A drone's camera yoke rolls 25° each way about a fore-and-aft axis, and this block carries that axis 34 mm below the flat underside of a plate. The yoke's two plates, each 2 mm thick, have inner faces 11 mm ahead of and behind the block's middle and reach 7 mm above the axis; between them a 5 mm axle clamps two 1 mm shims, two flanged bearings (5 x 13 x 4, flange 15 x 1, flanges outward) and a 12 mm sleeve, while the drive's ball joint needs an M3 anchor 24 mm above the axis on a face 29.6 mm behind the middle. It bears 270 N downward in a hard landing and up to 278 N from the drive, in dust, and 500 a year are needed.

Clamping must go through the inner rings and the sleeve, never through the balls. The backs of the two flanges lie 22 − 2 x (1 + 1) = 18 mm apart, so I make the stem 17.7 mm and leave 0.3 mm of play. The bore is 12.99 mm, a light press for the outer rings.

Above the stem, from 19 mm over the axis, the block widens into a foot. At 25° of roll the yoke's top edge rises to about 12 mm within the block's width, so 6 mm remains below the fillets. The foot reaches 29.6 mm back to give the ball joint its threaded face, and 15 mm forward. Four M3 threads, 8.5 mm deep, hold it to the plate.

Stress doesn't matter here: beside the bore 88 mm² carries 270 N, or 3 MPa. What matters is a true bore and square faces, so it is milled from 6061 and anodised. A 10 mm cross hole in the stem takes off about 4 g.

CAD program (build123d, mm):

```python
"""Roll block. The roll axis is y."""

from build123d import *

M3 = 3
ARM = 10
ARM_Z = 285
PLATE_T = 2
HUB_BOTTOM = ARM_Z - ARM / 2 - PLATE_T
DAMPER_H = 10
BATTERY_PLATE_T = 3
POST_H = 44
DAMPER_PLATE_Z = HUB_BOTTOM - DAMPER_H - PLATE_T
PACK_Z = DAMPER_PLATE_Z - POST_H
BATTERY_PLATE_Z = PACK_Z - BATTERY_PLATE_T
HORN_TOP = 16.6
ROLL_Z = 185
YOKE_GAP = 22
YOKE_FACE = YOKE_GAP / 2 + PLATE_T
FLANGE_T = 1
SHIM_T = 1
ROLL_BEARING_D = 13
SEAT_PRESS = 0.01  # N7, a light press that leaves the balls their play; the roll axle's stack traps the flanges
BLOCK_W, BLOCK_FRONT, BLOCK_NECK, BLOCK_SCREWS, ANCHOR_Z = 18, 15, 19, (9, 22), 24  # roll block
BLOCK_HOLE, BLOCK_HOLE_Z, BLOCK_THREAD = 10, 15, 8.5
FLANGE_SPAN = YOKE_GAP - 2 * (FLANGE_T + SHIM_T)
STEM_PLAY = 0.3  # between the flanges, so that the axle's nut clamps the sleeve and not the balls
STEM = FLANGE_SPAN - STEM_PLAY
BLOCK_TOP = BATTERY_PLATE_Z - ROLL_Z
BLOCK_REAR = YOKE_FACE + HORN_TOP
BLOCK_HOLES = [(i * BLOCK_SCREWS[0] / 2, j * BLOCK_SCREWS[1] / 2) for i in (-1, 1) for j in (-1, 1)]

with BuildPart() as block:
    with BuildSketch(Plane.YZ) as side:
        Polygon((-STEM / 2, -BLOCK_W / 2), (STEM / 2, -BLOCK_W / 2), (STEM / 2, BLOCK_NECK), (BLOCK_REAR, BLOCK_NECK), (BLOCK_REAR, BLOCK_TOP),
                (-BLOCK_FRONT, BLOCK_TOP), (-BLOCK_FRONT, BLOCK_NECK), (-STEM / 2, BLOCK_NECK), align=None)
        fillet(side.vertices().sort_by_distance((0, BLOCK_NECK))[:2], 4.5)
        with Locations((0, BLOCK_HOLE_Z)):
            Circle(BLOCK_HOLE / 2, mode=Mode.SUBTRACT)
    extrude(amount=BLOCK_W / 2, both=True)
    with Locations(Plane.XZ):
        Hole((ROLL_BEARING_D - SEAT_PRESS) / 2)
    chamfer(block.edges().filter_by(GeomType.CIRCLE).filter_by(lambda e: e.is_closed and e.arc_center.Z < 1), 0.3)
    with Locations(*[(x, y, BLOCK_TOP) for x, y in BLOCK_HOLES]):
        Hole(M3 / 2, BLOCK_THREAD)
    with Locations(Location((0, BLOCK_REAR, ANCHOR_Z), (-90, 0, 0))):
        Hole(M3 / 2, BLOCK_THREAD)

result = block.part
```
